- This contact earths a withdrawable 600 V feeder unit. It pushes onto the cabinet's upright earth bar as the unit slides in, and must make before the phase contacts and break after them.
- All depths are measured rearwards from the unit's back.
- Support: two brass posts with M5 threads, end faces at 30 mm, one 38 mm above the other. The earth bar is in line with them.
- Earth bar: 6.35 mm thick. Its front edge stands at 64 mm when the unit is home.
- The phase contacts first touch when the front faces of their bars are at 72.5 mm.
- It carries earth-fault current until the breaker, rated 25 kA, clears it.
- It must keep its grip through repeated plugging, in indoor air at 40 °C.
- Quantity: 3,000 a year.

One piece has to conduct, grip and reach far enough to touch first. I bend a U from hard 1.9 mm CuCr1Zr strip, whose arms are their own springs. It is laser-cut with the arms along the grain, formed, and silver plated for the contact. The inner bend radii are generous, 3 mm at the base and 16 mm at the throat, because the strip is hard.

The throat is 3.8 mm wide at rest, so a 6.35 mm bar moves each arm 1.25 mm. Each then presses with roughly 3 x 120 GPa x 12 mm⁴ x 1.25 mm / (46 mm)³ = 55 N, to be tested. Both arms keep touching until the bar is about 1.2 mm off centre.

The flared tips open to 15 mm and end 94 mm behind the back. They meet the bar's edge at 82 mm, nearly 10 mm before the phases touch.

Flat tabs above and below carry the two 5.5 mm holes, outside the arms, where a screwdriver reaches them. Fault current remains to be tested.

CAD program (build123d, mm):

```python
"""Earth jaw. z = 0 is its seat on the posts, 30 mm behind the unit's back; z runs rearwards and y up."""

from math import cos, radians, sin
from build123d import *

GA14 = 1.9
M5_CLEAR = 5.5
JAW_ROOT = 26
JAW_TIP = 16
JAW_ARM = 47
JAW_LEAN = 10
JAW_R = 3
THROAT_R = 16
JAW_FLARE = 20
EARTH_SPAN = 38
EARTH_W = 21
EARTH_MOUTH = 18


def polar(radius, angle):
    return radius * cos(radians(angle)), radius * sin(radians(angle))


def folded(points, t, radius=None):
    """Section of bent sheet about its middle line, with one inner radius or a list of them."""
    radii = radius if isinstance(radius, list) else [radius or t] * (len(points) - 2)
    with BuildSketch(mode=Mode.PRIVATE) as section:
        with BuildLine():
            FilletPolyline(*points, radius=[r + t / 2 for r in radii])
        trace(line_width=t)
    face = section.face()
    return face if face.normal_at().Z > 0 else -face


def sprung_arms(width, mouth):
    """U with tapered arms and flared tips, at rest; the bar spreads it."""
    t, root = GA14, JAW_ROOT / 2
    corner = Vector(width / 2, t / 2)
    throat = corner + polar(JAW_ARM, 90 + JAW_LEAN)
    tip = throat + polar(mouth, 90 - JAW_FLARE)
    with BuildPart(mode=Mode.PRIVATE) as arms:
        with BuildSketch(Plane.XZ):
            add(folded([(-p.X, p.Y) for p in (tip, throat, corner)] + [corner, throat, tip], t, [THROAT_R, JAW_R, JAW_R, THROAT_R]))
        extrude(amount=root, both=True)
        with BuildSketch(Plane.YZ):
            half = [(root, 0), (root, 12), (JAW_TIP / 2, JAW_ARM - 6), (JAW_TIP / 2, tip.Y + t)]
            Polygon(*half, *[(-y, z) for y, z in reversed(half)], align=None)
        extrude(amount=width, both=True, mode=Mode.INTERSECT)
    return arms.part


with BuildPart() as jaw:
    add(sprung_arms(EARTH_W, EARTH_MOUTH))
    with BuildSketch():
        RectangleRounded(11, EARTH_SPAN + 15, 2)
        with GridLocations(0, EARTH_SPAN, 1, 2):
            Circle(M5_CLEAR / 2, mode=Mode.SUBTRACT)
    extrude(amount=GA14)

result = jaw.part
```
